Two of these sit end to end on a generator shaft and carry the magnets, 6,000 a year. Sizes are about the shaft axis, angles from the key.

The shaft seat is 26.03 mm across and 46 mm long for the pair, pressed. Its key is 8 mm wide and reaches 16 mm radius. Each piece takes a row of twelve glued magnets: arcs of 25.5 degrees, 22.5 mm long, with an inner radius of 50.25 mm, 30 degrees apart. The two rows must end up 5 degrees out of step, which lets the turbine start in light wind.

The magnets' flux returns through this piece, 0.85 mWb a pole over both rows. Braking puts 25 N m into each. The machine is carried up a mast, so save mass. The inside of the housing is dry.

The 5 degree step between rows can come from one part. I set the magnet places 2.5 degrees off the keyway. When the second piece is turned over, its row lies 2.5 degrees off the other way.

Each piece is a 23 mm stack of 0.5 mm M400-50A sheets, stamped and interlocked, with the 26 mm bore ground for its 0.03 mm press.

The outside radius is 50.2 mm, which leaves 0.05 mm for glue. Twelve ribs, 3.8 mm wide and 1 mm high, place the magnets with about 0.15 mm to spare in all and push them round if the glue lets go.

Six holes of 22 mm on a 63 mm circle save 0.4 kg a piece. They leave a 7.7 mm rim, where half a pole's flux over 7.7 x 46 mm makes 1.2 T, and 5 mm of steel to the keyway's corners. The keyway reaches 16.3 mm radius, 0.3 mm clear of the key.

CAD program (build123d, mm):

```python
"""Rotor core."""

from build123d import *

BORE_D = 110
STACK = 46
SLOTS = 36
POLES = 12
SLOT_PITCH, POLE_PITCH = 360 / SLOTS, 360 / POLES
AIR_GAP = 0.75
MAGNET_T = 4
GLUE = 0.05
MAGNET_R = BORE_D / 2 - AIR_GAP
ROTOR_R = MAGNET_R - MAGNET_T - GLUE
PACK_L = STACK / 2
SKEW = SLOT_PITCH / 4  # poles off the keyway: the second pack is turned over, which cancels the cogging's first harmonic
POLE_RIB_W, POLE_RIB_H, LIGHT_D, LIGHT_CIRCLE = 3.8, 1, 22, 63
KEY_W = 8
KEY_RISE = 3.3
KEY_ROUND = 0.25
ROTOR_BORE = 26
stock = 0

with BuildPart() as core:
    with BuildSketch():
        Circle(ROTOR_R)
        with PolarLocations(ROTOR_R, POLES, SKEW + POLE_PITCH / 2):  # ribs that place and drive the magnets
            Rectangle(2 * POLE_RIB_H, POLE_RIB_W)
        with PolarLocations(LIGHT_CIRCLE / 2, 6, 30):
            Circle(LIGHT_D / 2, mode=Mode.SUBTRACT)
        Circle(ROTOR_BORE / 2 - stock, mode=Mode.SUBTRACT)
        RectangleRounded(ROTOR_BORE / 2 + KEY_RISE, KEY_W, KEY_ROUND, align=(Align.MIN, Align.CENTER), mode=Mode.SUBTRACT)
    extrude(amount=PACK_L)

result = core.part
```
